A floor stand carries a 600 kg satellite on two sloping beams. Each beam needs a leg under its upper end.

Datum: the floor, directly below the centre of the leg's foot. All sizes in mm.

- Foot: rests on a level steel plate whose top is at height 10.
- Head: meets the beam's end where both centre lines cross, 612 behind the datum and 1,115 high.
- The beam is steel, 80 square outside, and rises toward the leg at 45°. Its end is cut on the line that halves the angle between beam and leg.
- A level rail and a cross tube, both 80 square, join the leg 180 above the floor.
- Load: take the whole craft on two legs, 3 kN downward each.
- Indoors, in a clean hall; both ends end up closed.
- Four a year.

The two points put the leg at 61° to the floor, 1,263 long on its centre line. The vertical 3 kN becomes 3.4 kN along it.

I use square steel tube, 80 × 80 × 3, so that its faces match the beam, rail and cross tube and every weld runs along a flat. Its 906 mm² sees about 4 MPa from that. The rail keeps the foot from sliding out, so the leg also bends where they join: 3 kN at a lever of 94 mm is 0.28 kN m, or 13 MPa on a section modulus of 22 cm³. Together that is about 17 MPa, and mild steel yields at 235. Strength doesn't set the section; matching the neighbours does.

At four a year, sawing is enough. The foot is cut 29° off square to sit flat on its plate. The head is cut 53° off square: beam and leg meet at 74°, and half of that leaves 53° from a square cut. Both cut faces then have the same outline.

Welding closes both ends, so a 6 mm hole at mid-length, through one wall only, lets the hot air out.

The part in FreeCAD (millimetres):

```python
"""Stand leg. x runs up its centre line from the centre of the foot's cut face, which is 10 above the datum; y points back and down."""

import math
import FreeCAD as App
import Part
from FreeCAD import Vector

TILT, BODY_Z = 45, 1315  # the beams' slope, and the height of the middle of the satellite's lower end
BODY_A = 1100
TUBE, TUBE_WALL, TUBE_R, STAND_Y = 80, 3, 5, 460
POST_X = -1280
LEG_X = 490
LEG_ANGLE = 61
RAIL_Z = 180
FOOT_T = 10
SILL_L = 235
PAD_T = 10
SHIM_T = 5
SIN, COS = math.sin(math.radians(TILT)), math.cos(math.radians(TILT))
LEG_SIN, LEG_TAN = math.sin(math.radians(LEG_ANGLE)), math.tan(math.radians(LEG_ANGLE))
SILL_Z = FOOT_T + TUBE
POST_TOP = BODY_Z - (BODY_A / 2 + SHIM_T + PAD_T) / COS - POST_X
SLOPE_U = -SHIM_T - PAD_T - TUBE / 2
SLOPE_Z = BODY_Z + SLOPE_U / COS  # height of the beams' centre lines if run on to 490 behind the datum; LEG_X and APEX_X are measured level from there
APEX_X = (LEG_X * LEG_TAN + FOOT_T - SLOPE_Z) / (1 + LEG_TAN)
APEX_MITRE = (TILT + LEG_ANGLE) / 2
RAIL_X0 = RAIL_Z - SLOPE_Z + TUBE / 2 / SIN
RAIL_X1 = LEG_X - (RAIL_Z - FOOT_T) / LEG_TAN - TUBE / 2 / LEG_SIN
STAND_TUBES = {  # length on the centre line, mitres at start and end
    "post": (POST_TOP - SILL_Z, 0, TILT),
    "slope": ((APEX_X + SLOPE_Z - SILL_Z) / SIN, -TILT, APEX_MITRE),
    "leg": ((APEX_X + SLOPE_Z - FOOT_T) / LEG_SIN, 90 - LEG_ANGLE, -APEX_MITRE),
    "rail": (RAIL_X1 - RAIL_X0, TILT, LEG_ANGLE - 90),
    "sill": (SILL_L, 0, 0),
    "cross": (2 * STAND_Y - TUBE, 0, 0),
}
VENT = 6


def rounded_bar(length, width, radius):
    """Square bar along x, centred on the x axis, from TUBE before the origin, with its long edges rounded."""
    bar = Part.makeBox(length, width, width, Vector(-TUBE, -width / 2, -width / 2))
    return bar.makeFillet(radius, [e for e in bar.Edges if e.BoundBox.XLength > length / 2])


name = "leg"

length, start, end = STAND_TUBES[name]
member = rounded_bar(length + 2 * TUBE, TUBE, TUBE_R).cut(
    rounded_bar(length + 2 * TUBE, TUBE - 2 * TUBE_WALL, TUBE_R - TUBE_WALL)
)

# side view between the two mitres, wider than the tube
start_run = TUBE * math.tan(math.radians(start))
end_run = TUBE * math.tan(math.radians(end))
outline = Part.makePolygon([
    Vector(-start_run, -TUBE, -TUBE),
    Vector(length - end_run, -TUBE, -TUBE),
    Vector(length + end_run, TUBE, -TUBE),
    Vector(start_run, TUBE, -TUBE),
    Vector(-start_run, -TUBE, -TUBE),
])
member = member.common(Part.Face(outline).extrude(Vector(0, 0, 2 * TUBE)))

if name != "sill":
    member = member.cut(
        Part.makeCylinder(VENT / 2, TUBE_WALL, Vector(length / 2, -TUBE / 2, 0), Vector(0, 1, 0))
    )

result = member
Part.show(result)
```
